The spraying head of a shaft robot hangs from a hollow spindle. This part joins the head's top plate to the spindle's lower end. Heights count from the plate's top face.

- Plate: steel, 12 mm thick, with an 80 mm hole.
- Spindle: 70 mm outside, 32 mm bore, end face at +24 mm. It has six M8 threads, 18 mm deep, on a 52 mm circle. On the same circle, midway between two threads and on the side to which the nozzle points, a 10 mm dowel stands out 10 mm and sets the head's angle.
- The dowel must not be able to drop out.
- A cable runs through the bore.
- A fixed ring round the joint has a 104 mm bore from +15 to +31 mm. Together they must hinder spray from rising.
- Torque 300 N m at peak; hanging load about 600 N.
- Ten a year.

The joint must be true to the spindle, yet end in a welded plate. So the hub is turned from S355, which welds well, and drilled before it goes in.

A 79.8 mm spigot fills the plate's hole and centres the hub for welding. On top, a recess 70.08 mm wide and 4 mm deep centres the spindle. Six 9 mm holes run right through for M8 screws from below, and the 32 mm bore continues the cable's path.

The dowel's hole is 10.2 mm wide and blind, 11 mm deep, so steel lies under the dowel and it can't fall out. If friction failed, the dowel would carry 300 / 0.026 = 11.5 kN, about 115 MPa on its 10 mm of length.

The outside is 102 mm and rises to +28 mm. That puts it 13 mm inside the fixed ring with a 1 mm gap, a labyrinth that needs no extra piece.

CAD program (build123d, mm):

```python
"""Head hub."""

from functools import cache
from math import cos, hypot, radians, sin, tan
from build123d import *

CLEAR = {3: 3.4, 4: 4.5, 5: 5.5, 6: 6.6, 8: 9, 10: 11, 12: 13, 16: 17, 20: 21}
REGISTER = 4
SPINDLE_D = 70
SPINDLE_BORE = 32
SPINDLE_PCD = 52
DOWEL_L = 24
DOWEL_IN = 14
DOWEL_HOLE = 10.2
HUB_DOWEL_DEPTH = DOWEL_L - DOWEL_IN + 1  # blind, so that the dowel can't drop out
LABYRINTH_D, HEAD_HUB_H, HEAD_HUB_SPIGOT = 104, 28, 80
HEAD_TOP_T = 12


def polar(length, angle):
    return Vector(length * cos(radians(angle)), length * sin(radians(angle)))


def ring_of(diameter, count, start=0):
    return [polar(diameter / 2, start + 360 * k / count) for k in range(count)]


DOWEL_AT = Vector(SPINDLE_PCD / 2, 0)
DOWN = (Align.CENTER, Align.CENTER, Align.MAX)


def outline(*points):
    """A face through corners (x, y) or (x, y, radius)."""
    face = Face(Wire.make_polygon([(p[0], p[1]) for p in map(tuple, points)]))
    for p in points:
        if isinstance(p, tuple) and len(p) == 3:
            face = face.fillet_2d(p[2], [min(face.vertices(), key=lambda v: hypot(v.X - p[0], v.Y - p[1]))])
    return face if face.normal_at().Z > 0 else -face


def turned(*points):
    """Adds the solid of revolution about z of a half section (radius, height)."""
    revolve(Plane.XZ * outline(*points), Axis.Z)


def holes(diameter, points, plane=Plane.XY, depth=None):
    """Holes square to the plane: through all, or so deep below it."""
    with Locations(*(plane.location * Pos(*p) for p in points)):
        Cylinder(diameter / 2, depth or 2000, align=DOWN if depth else Align.CENTER, mode=Mode.SUBTRACT)


@cache
def make_head_hub():
    r, seat, b, spigot, top = LABYRINTH_D / 2 - 1, SPINDLE_D / 2 + 0.04, SPINDLE_BORE / 2, HEAD_HUB_SPIGOT / 2 - 0.1, HEAD_HUB_H
    with BuildPart() as hub:
        turned((b + 1, -HEAD_TOP_T), (spigot - 1, -HEAD_TOP_T), (spigot, 1 - HEAD_TOP_T), (spigot, 0), (r, 0), (r, top - 1), (r - 1, top), (seat + 0.5, top), (seat, top - 0.5), (seat, top - REGISTER), (b, top - REGISTER), (b, 1 - HEAD_TOP_T))
        holes(CLEAR[8], ring_of(SPINDLE_PCD, 6, 30))
        holes(DOWEL_HOLE, [DOWEL_AT], Plane.XY.offset(top - REGISTER), HUB_DOWEL_DEPTH)
        with Locations(Pos(DOWEL_AT) * Pos(0, 0, top - REGISTER - HUB_DOWEL_DEPTH)):
            Cone(0, DOWEL_HOLE / 2, DOWEL_HOLE / 2 / tan(radians(59)), align=DOWN, mode=Mode.SUBTRACT)
    return hub.part


result = make_head_hub()
```
